The lid of a floor-standing steriliser carries a motor-driven lock and a touchscreen. This part hides the lock, holds the screen, and is what the user takes hold of.

With the lid shut, x and y are from the chamber's axis (y to the rear), heights from the floor:
- It fits over a tray whose side flanges lean in 3°, with outer faces at x = ±313 at height 1,073. M4 nuts sit there at y = −220 and 50.
- The lock's drive reaches 1,161 high near y = 200.
- Screen: 204 × 140 mm front, 170 × 114 mm body, four M4 threads at 188 × 100 mm; on the right, facing a standing user.
- The lid turns 80° about y = 290, height 1,070. The fixed hinge there spans x = ±60, up to 1,090. The worktop at 1,030 must not be touched.
- A hand key enters from behind at x = −33, height 1,139.
- Warm air must escape. Wiped daily.
- Yearly need: 300.

It is a large, light shell needed 300 times a year. That suits ABS sheet, vacuum formed over one tool; an injection mould of this size would be hard to justify. Forming stretches about 0.39 m² of sheet to 0.67 m², so the walls, drawn 3 mm thick, need 5 mm sheet: 5 × 0.39 / 0.67 = 2.9 mm on average, and less in the corners. Forming asks for draft and soft edges: the sides lean 3°, matching the tray, side edges have 16 mm radii, and the valley beside the screen's pod has 5 mm.

The shell is 636 mm wide, about 610 deep and 160 high. The pod rises on the right with its face sloped 38° toward the user. Its 172 × 116 mm opening passes the screen's body, and the screen's rim covers the cut edge.

All openings are milled after forming. A notch 124 mm wide and up to 1,100 mm clears the hinge by 2 mm at each side. The lower rear corners are cut back at 40° so that they swing clear of the worktop. The rear wall has fourteen 60 × 8 mm vents, and one more slot for the hand key.

CAD program (build123d, mm):

```python
"""Cover."""

from math import atan2, cos, degrees, radians, tan
from build123d import *

HINGE_Y = 290
HINGE_W = 110
LID_Z = 1037
RING_T = 20
RING_TOP = LID_Z + RING_T
RAM_Z = 1139
COVER_W, COVER_LOW, COVER_T, COVER_EDGE, DRAFT, POD_X = 636, 1038, 3, 16, 3, 66
COVER_SIDE = ((-287, COVER_LOW, 0), (-283.5, 1102, 30), (-100, 1183, 400), (303, 1165, 30), (310, COVER_LOW, 0))
POD_SIDE = ((-298, COVER_LOW, 0), (-295, 1095, 18), (-162, 1198, 24), (305, 1187, 30), (313, COVER_LOW, 0))
COVER_VALLEY = 5  # blend between the cover and its pod
COVER_SCREW_Y, COVER_SCREW_Z = (-220, 50), 1073
COVER_OPENING = (296, RING_TOP + 2, HINGE_W / 2 + 7, 1100)  # half width and height, then the hinge's notch
COVER_HEEL = 40  # its rear corners are cut back at this angle, to swing clear of the deck
KEY_SLOT = (-33, RAM_Z)  # a hexagon key through this slot winds the lock back by hand
COVER_VENT, COVER_VENTS = (60, 8), [KEY_SLOT, *((x, z) for x in range(-240, 241, 80) for z in (1112, 1126))]  # in the rear wall
SCREEN_X = 192
SCREEN_UP = 79
SCREEN_CUT, SCREEN_SCREWS = (172, 116), (188, 100)
SIDES = (-1, 1)


def facing(origin, z_dir, x_dir):
    return Location(Plane(origin, x_dir, z_dir))


def on_side(side, x, y, z):
    return facing((x, y, z), (side, 0, 0), (0, side, 0))


POD_SLOPE = degrees(atan2(POD_SIDE[2][1] - POD_SIDE[1][1], POD_SIDE[2][0] - POD_SIDE[1][0]))
SCREEN = Pos(SCREEN_X, *POD_SIDE[1][:2]) * Rot(POD_SLOPE, 0, 0) * Pos(0, SCREEN_UP, 0)
COVER_SCREWS = [on_side(s, s * COVER_W / 2, y, COVER_LOW) * Rot(-DRAFT, 0, 0) * Pos(0, COVER_SCREW_Z - COVER_LOW, 0) for s in SIDES for y in COVER_SCREW_Y]


def cover_body(side, left, inset, below):
    """A drafted, round-edged body from a side outline, so far inside the cover's outer face."""
    lean, edge = tan(radians(DRAFT)), inset / cos(radians(DRAFT))
    ends = [(y + (y - side[k][0]) * 50 / (side[k][1] - z), z - 50) for (y, z, _), k in ((side[-1], -2), (side[0], 1))]
    with BuildPart() as body:
        with BuildSketch(Plane.YZ) as outline:
            Polygon(*ends, *(p[:2] for p in side[1:-1]), align=None)
            for y, z, r in side[1:-1]:
                fillet(outline.vertices().sort_by_distance((y, z, 0))[0], r)
            if inset:
                offset(amount=-inset, kind=Kind.INTERSECTION)
        extrude(amount=COVER_W, both=True)
        with BuildSketch(Plane.XZ):
            a, b = left + edge, COVER_W / 2 - edge
            Polygon(*((x - s * up * lean, COVER_LOW + up) for x, s, up in ((a, -1, -below), (b, 1, -below), (b, 1, 200), (a, -1, 200))), align=None)
        extrude(amount=COVER_W, both=True, mode=Mode.INTERSECT)
        flanks = body.faces().filter_by(lambda f: abs(f.normal_at().X) > 0.9)
        fillet([e for e in flanks.edges() if e.center().Z > COVER_LOW + 1], COVER_EDGE - inset)
    return body.part


def cover_form(inset, below=0):
    with BuildPart() as form:
        add(cover_body(COVER_SIDE, -COVER_W / 2, inset, below))
        add(cover_body(POD_SIDE, POD_X, inset, below))
        valley = [e for e in form.edges(Select.NEW) if e.center().Z > COVER_LOW + 1 and abs(e.center().X - POD_X) < COVER_EDGE]
        fillet(valley, COVER_VALLEY + inset)
    return form.part


def cover_opening():
    """The rear wall's cut-out, as (x, z)."""
    x, z, notch_x, notch_z = COVER_OPENING
    half = [(x, COVER_LOW - 10), (x, z), (notch_x, z), (notch_x, notch_z)]
    return half + [(-u, v) for u, v in reversed(half)]


with BuildPart() as cover:
    add(cover_form(0))
    add(cover_form(COVER_T), mode=Mode.SUBTRACT)
    with BuildSketch(Plane.XZ.offset(-HINGE_Y)) as opening:
        Polygon(*cover_opening(), align=None)
        fillet(opening.vertices().filter_by(lambda v: v.Y > COVER_LOW), 3)
        with Locations(*COVER_VENTS):
            RectangleRounded(*COVER_VENT, 3)
    extrude(amount=-30, mode=Mode.SUBTRACT)
    split(bisect_by=Plane(Pos(0, HINGE_Y, COVER_LOW) * Rot(COVER_HEEL, 0, 0)))
    with BuildSketch(Plane(SCREEN)):
        RectangleRounded(*SCREEN_CUT, 3)
        with GridLocations(*SCREEN_SCREWS, 2, 2):
            Circle(4.5 / 2)
    extrude(amount=2 * COVER_T, both=True, mode=Mode.SUBTRACT)
    with Locations(*COVER_SCREWS):
        Hole(4.5 / 2, 10)

result = cover.part
```
